At the back of a robot's base a flat plate carries the connectors. It needs a seal against the cast base. Heights are counted from the base's foot, x from the middle.

- Plate: 100 mm wide, from height 8 to 142, corners of 8 mm.
- Window in the base behind it: 76 by 114 mm, centred at height 75.
- Six M4 screws at x = ±44 and heights 17, 61 and 133.
- The screws are drawn down until 1.2 mm is left between plate and base.
- IP65, against dust and water jets; the plate is taken off when the wiring is serviced.
- 1,200 a year.

The screws are unevenly spread: 72 mm lies between the upper two on each side, and 88 mm across the ends. The plate can bow there, so the sheet is soft, silicone of 20 Shore A. It is 1.5 mm thick and loses a fifth when the plate is drawn down.

The outline is the plate's own, so nothing sticks out. A frame 8 mm wide lies wholly on the land, which is 12 mm wide at the sides and 10 mm at the ends. The 4.5 mm screw holes sit 6 mm from the edge and would just break through the frame's inner side. Round eyes of 6.5 mm radius close it again, with 4.25 mm of rubber on the inside of each hole and 3.75 mm on the outside. At the two middle screws the eye reaches 0.5 mm past the land into the window, so 3.75 mm seals on the inside there too.

Frame, eyes and holes are all cut by one steel-rule die.

The model, in FreeCAD:

```python
"""Panel gasket, drawn lying flat: y is the height over the base's foot, z the thickness."""

import FreeCAD as App
import Part
from FreeCAD import Vector


def both_x(spots):
    return [(side * x, y) for x, y in spots for side in (1, -1)]


CLEAR = {3: 3.4, 4: 4.5, 5: 5.5, 6: 6.6, 8: 9, 12: 13.5}
GASKET_T = 1.5
GASKET_W = 8
GASKET_EYE = 6.5
PANEL_Z = 75
PANEL_SIZE = (100, 134)
PANEL_SPOTS = both_x([(44, PANEL_Z + z) for z in (-58, -14, 58)])


def oblong(size, r, centre=(0, 0)):
    corner = Vector(centre[0] - size[0] / 2, centre[1] - size[1] / 2, 0)
    box = Part.makeBox(size[0], size[1], GASKET_T, corner)
    return box.makeFillet(r, [e for e in box.Edges if e.BoundBox.ZLength > GASKET_T / 2])


def discs(spots, d):
    return [Part.makeCylinder(d / 2, GASKET_T, Vector(x, y, 0)) for x, y in spots]


def ears(spots, r):
    """Round bosses at the spots, each with its seam turned to the outside of the panel."""
    bosses = []
    for x, y in spots:
        boss = Part.makeCylinder(r, GASKET_T, Vector(x, y, 0))
        if x < 0:
            boss.rotate(Vector(x, y, 0), Vector(0, 0, 1), 180)
        bosses.append(boss)
    return bosses


def gasket_opening(size, z):
    return oblong([side - 2 * GASKET_W for side in size], 2, (0, z))


outline = oblong(PANEL_SIZE, 8, (0, PANEL_Z))
opening = gasket_opening(PANEL_SIZE, PANEL_Z)
spots = PANEL_SPOTS
screw = 4

# The ears stay standing where the opening would cut them
for ear in ears(spots, GASKET_EYE):
    opening = opening.cut(ear)

sheet = outline.cut(opening)
for disc in discs(spots, CLEAR[screw]):
    sheet = sheet.cut(disc)

result = sheet.removeSplitter()
Part.show(result)
```
